Design the end piece of an indoor teaching robot, used at front and rear alike. It takes 150 N when the robot runs into furniture, and offers many M3 points for sensors and switches. From the centre of its front face, it slides over two side rails whose top and bottom surfaces are 18 mm above and below and whose outer faces are at ±70 mm across, with the tyres' inner faces at ±74, and M3 screws enter them from above and below at ±64 mm across, 17 mm behind the face. Deck and floor edges lie 21 mm behind the face, and the rails' ends will be cut to suit the bumper's inside. At the rear, two 6 mm pillars stand on its top at ±18 mm across, 17 mm back, held by M3 screws driven upwards before the bumper goes on the robot, as the motors then stand in the driver's way. Yearly need: 4,000.

Over the 128 mm between screws, 150 N in the middle gives 4,800 N mm. A flat 1.5 mm strip 39.5 mm high would see about 320 MPa, beyond 5052-H32. Folding the same sheet into a channel 20.7 mm deep gives about 182 mm³ through the holes at its middle, so about 26 MPa.

The face is 24 mm high. Chamfers at 35° lead to two lips that go over the rails and stop 0.3 mm short of deck and floor. They stand 36.5 mm apart inside, measured before coating. At 36 mm, just the rails' height, they wouldn't slide on: 0.06 mm of coat on each of the four meeting faces of bumper and rails would make that 0.24 mm too tight. The wider gap leaves 0.26 mm of play after coating; the screws then draw the lips onto the rails.

Rows of 3.4 mm holes at 18 mm pitch in the lips and 15 mm on the chamfers take accessories, with three rosettes and two single holes on the face. Two 6.5 mm notches in the lower lip let the pillars' screws and driver through.

The blank is laser-cut and folded. Six rosette holes lie within 1 mm of a bend, so they are drilled afterwards; powder coating finishes it.

The part in CadQuery (millimetres):

```python
"""Bumper. The face lies on z = 0, the lips point to +z; +y is up."""

from math import cos, radians, sin, tan
import cadquery as cq

SIDES = (-1, 1)
BODY_L, BODY_W = 195, 140
LIP_PLAY = 0.5  # between the lips beyond the rails' 36, before coating; four coats take 0.24 of it
BODY_H = 39 + LIP_PLAY  # over the bumper's lips
SHEET, BEND_R = 1.5, 1.5
PANEL_L = 153
SEAM = 0.3
M3_HOLE, SCREW_HOLE = 3.4, 3.6  # ISO 273 medium and coarse; the coat takes 0.12 of each
SCREW_X = 64
BUMPER_SCREW_Y = 80.5
FACE_H, CHAMFER_ANGLE = 24, 35
CHAMFER_RISE = (BODY_H - FACE_H) / 2
CHAMFER_RUN = CHAMFER_RISE / tan(radians(CHAMFER_ANGLE))
BUMPER_DEPTH = (BODY_L - PANEL_L) / 2 - SEAM
LIP_PITCH, LIP_HOLES = 18, 7
CHAMFER_PITCH, CHAMFER_HOLES, CHAMFER_HOLE_AT = 15, 9, 7
ROSETTE_PCD, ROSETTE_HOLE, ROSETTE_X = 16.5, 2.5, 45
CENTRE_EYE, SIDE_EYE = 8, 5
DRIVER_NOTCH = 6.5  # passes a rear pillar's screw on its driver through the lower lip
FRONT_PILLAR = (26.5, 57)
PILLARS = [(s * x, y) for x, y in (FRONT_PILLAR, (LIP_PITCH, BUMPER_SCREW_Y)) for s in SIDES]


def polar(r, angle):
    return r * cos(radians(angle)), r * sin(radians(angle))


def bumper_line(inset):
    """Corners (height, depth) of the bumper's upper half, inset from its outer skin."""
    lip_bend, face_bend = (inset * tan(radians(a / 2)) for a in (CHAMFER_ANGLE, 90 - CHAMFER_ANGLE))
    return [(FACE_H / 2 - face_bend, inset), (BODY_H / 2 - inset, CHAMFER_RUN + lip_bend), (BODY_H / 2 - inset, BUMPER_DEPTH)]


def bumper_block(inset, bend_r):
    """The bumper's profile, filled between the lips, with its four bends rounded."""
    half = bumper_line(inset)
    return (
        cq.Workplane("YZ", origin=(-BODY_W / 2, 0, 0))
        .polyline([(-h, d) for h, d in half[::-1]] + half)
        .close()
        .extrude(BODY_W)
        .edges("|X and (not >Z)")
        .fillet(bend_r)
    )


def bumper_face_holes():
    side_rosettes = [
        (s * ROSETTE_X + x, y)
        for s in SIDES
        for x, y in (polar(ROSETTE_PCD / 2, 90 * i) for i in range(4))
    ]
    return (
        cq.Workplane("XY")
        .circle(CENTRE_EYE / 2)
        .pushPoints([polar(ROSETTE_PCD / 2, 45 * i) for i in range(8)] + side_rosettes)
        .circle(ROSETTE_HOLE / 2)
        .pushPoints([(s * LIP_PITCH, 0) for s in SIDES])
        .circle(M3_HOLE / 2)
        .pushPoints([(s * ROSETTE_X, 0) for s in SIDES])
        .circle(SIDE_EYE / 2)
        .extrude(SHEET)
    )


def bumper_lip_holes():
    return (
        cq.Workplane("XZ", origin=(0, BODY_H / 2, BODY_L / 2 - BUMPER_SCREW_Y))
        .rarray(LIP_PITCH, 1, LIP_HOLES, 1)
        .circle(M3_HOLE / 2)
        .pushPoints([(s * SCREW_X, 0) for s in SIDES])
        .circle(SCREW_HOLE / 2)
        .extrude(BODY_H)
    )


def bumper_notches():
    """In the lower lip, open toward its free edge: the sketch's +y, the part's +z."""
    return (
        cq.Workplane("XZ", origin=(0, 0, BODY_L / 2 - BUMPER_SCREW_Y))
        .pushPoints([(x, DRIVER_NOTCH / 2) for x, _ in PILLARS[2:]])
        .slot2D(2 * DRIVER_NOTCH, DRIVER_NOTCH, 90)
        .extrude(BODY_H / 2)
    )


bumper = bumper_block(0, BEND_R + SHEET).cut(bumper_block(SHEET, BEND_R))
bumper = bumper.cut(bumper_face_holes())

run, rise = polar(CHAMFER_HOLE_AT, CHAMFER_ANGLE)
for s in SIDES:
    inward = (0, -s * cos(radians(CHAMFER_ANGLE)), sin(radians(CHAMFER_ANGLE)))
    chamfer_holes = (
        cq.Workplane(cq.Plane((0, s * (FACE_H / 2 + rise), run), (1, 0, 0), inward))
        .rarray(CHAMFER_PITCH, 1, CHAMFER_HOLES, 1)
        .circle(M3_HOLE / 2)
        .extrude(SHEET)
    )
    bumper = bumper.cut(chamfer_holes)

bumper = bumper.cut(bumper_lip_holes()).cut(bumper_notches())

result = bumper
```
